Please draw the pump-side half of a pin-and-bush coupling for a scroll vacuum pump. It also clamps the crankshaft's bearings. Volume is 3,000 a year, one per pump.

Distances are from the rear bearing's face, toward the motor.

- Bearing: press only on its inner ring, radius 16 to 20.
- Crankshaft: 22 mm end, 10 long, with a round-ended 6×6×10 key standing 2.5 proud. A 28 mm washer and M10 screw pull the hub on.
- Motor shaft: 19 mm, starts at 22; its key reaches radius 12.4.
- Three 6 mm drive pins on radius 23, at 0°, 125° and 235° from the crankshaft's key. They come from a disc at 45 and end at 31. Rubber bushes 12.2 mm across and 12 long go round them, and are pressed into 12 mm holes in the hub.
- Frame: 65 mm bore round the hub.

The motor gives 3.1 N·m, and 1.7 kN of thrust passes from washer to bearing. It is dry, outside the gas.

Torque is low, so aluminium is strong enough: 3.1 N·m at 11 mm is 280 N, and on the key's straight flank of 4 × 2.5 mm that is 28 MPa. I turn the hub from 6061-T6 bar, drill the bush holes and broach the keyway.

A nose 39 mm across and 4 long touches only the bearing's inner ring and keeps the wider body off the rest. The 22 mm bore is 11 mm deep, 1 more than the shaft's end, so the washer clamps the hub and not the shaft. Behind it the bore opens to 29 mm, which lets in the washer and then the motor's shaft with its key.

The body is 62 mm across. That leaves 2 mm of wall outside the bush holes and 1.5 mm to the frame. At 43 mm long it stops 2 mm short of the disc. Each bush hole is 12 mm deep, with a narrower 8 mm hole going 3 mm further for the pin's tip; the step stops the bush.

CAD program (build123d, mm):

```python
"""Coupling hub."""

import math
from build123d import *

MAIN_BEARING = (30, 62, 16, 9.9, 12)
LAND_S = (94, 102)
TAIL_D = 22
TAIL_L = 10
TAIL_S = LAND_S[1] + MAIN_BEARING[2]
KEY_W = 6
KEYWAY_H = 2.8
REAR_WEIGHT_S = 163
SLIP = 0.04
BUSH_D = 12
BUSH_L = 12
DRIVE_PIN_D = 6
DRIVE_R = 23
DRIVE_ANGLES = (90, 215, 325)
COUPLING_L = REAR_WEIGHT_S - 2 - TAIL_S
FRONT_BOLTS = 88
REAR_BOLTS = 52
TIMING_ANGLES = (30, 150)
CUT = Mode.SUBTRACT


def polar(r, angle):
    return r * math.cos(math.radians(angle)), r * math.sin(math.radians(angle))


FRONT_PINS, REAR_PINS, DRIVE_PINS = ([polar(r, a) for a in angles] for r, angles in ((FRONT_BOLTS, TIMING_ANGLES), (REAR_BOLTS, TIMING_ANGLES), (DRIVE_R, DRIVE_ANGLES)))


def outline(*points, mirrored=False):
    """A face through points; a pair of points is an arc through the first to the second. mirrored adds the half beyond x = 0."""
    with BuildSketch() as sketch:
        with BuildLine():
            here = points[0]
            for step in points[1:] if mirrored or points[-1][-1] == here else (*points[1:], here):
                here = (ThreePointArc(here, *step) if isinstance(step[0], tuple) else Line(here, step)) @ 1
            if mirrored:
                mirror(about=Plane.YZ)
        make_face()
    return sketch.face()


def turned(*points):
    """An outline of (radius, z), revolved."""
    with BuildPart() as body:
        with BuildSketch(Plane.XZ):
            add(outline(*points))
        revolve(axis=Axis.Z)
    return body.part


def raised(face, z0, z1, draft=0):
    """A face extruded from z0 to z1, narrowing by draft on the way."""
    with BuildPart() as body:
        extrude(face, abs(z1 - z0), taper=draft)
    return (body.part if body.part.center().Z * (z1 - z0) > 0 else body.part.mirror(Plane.XY)).translate((0, 0, z0))


def pegs(d, z0, z1, places=((0, 0),), draft=0):
    """Round bosses or holes, d across at z0, narrowing by draft toward z1."""
    peg = turned((0, z0), (d / 2, z0), (d / 2 - abs(z1 - z0) * math.tan(math.radians(draft)), z1), (0, z1))
    return [Pos(*place) * peg for place in places]


def oblong(x0, x1, y0, y1, r=0):
    with BuildSketch() as sketch:
        with Locations(((x0 + x1) / 2, (y0 + y1) / 2)):
            RectangleRounded(abs(x1 - x0), abs(y1 - y0), r) if r else Rectangle(abs(x1 - x0), abs(y1 - y0))
    return sketch.face()


SPACER = (MAIN_BEARING[0] / 2 + 0.1, 19.5)
COUPLING = [(SPACER[1], 0), (SPACER[1], 4), (31, 4), (31, COUPLING_L)]
COUPLING_BORE = [(14.5, COUPLING_L), (14.5, TAIL_L + 1), (TAIL_D / 2, TAIL_L + 1), (TAIL_D / 2, 0)]


def hub_keyway(bore, length):
    return raised(oblong(-(KEY_W + SLIP) / 2, (KEY_W + SLIP) / 2, 0, bore / 2 + KEYWAY_H), 0, length)


with BuildPart() as hub:
    add(turned(*COUPLING, *COUPLING_BORE))
    add([hub_keyway(TAIL_D, COUPLING_L), *pegs(BUSH_D, COUPLING_L, COUPLING_L - BUSH_L, DRIVE_PINS)], mode=CUT)
    add(pegs(DRIVE_PIN_D + 2, COUPLING_L, COUPLING_L - BUSH_L - 3, DRIVE_PINS), mode=CUT)  # room for the pins' tips

result = hub.part
```
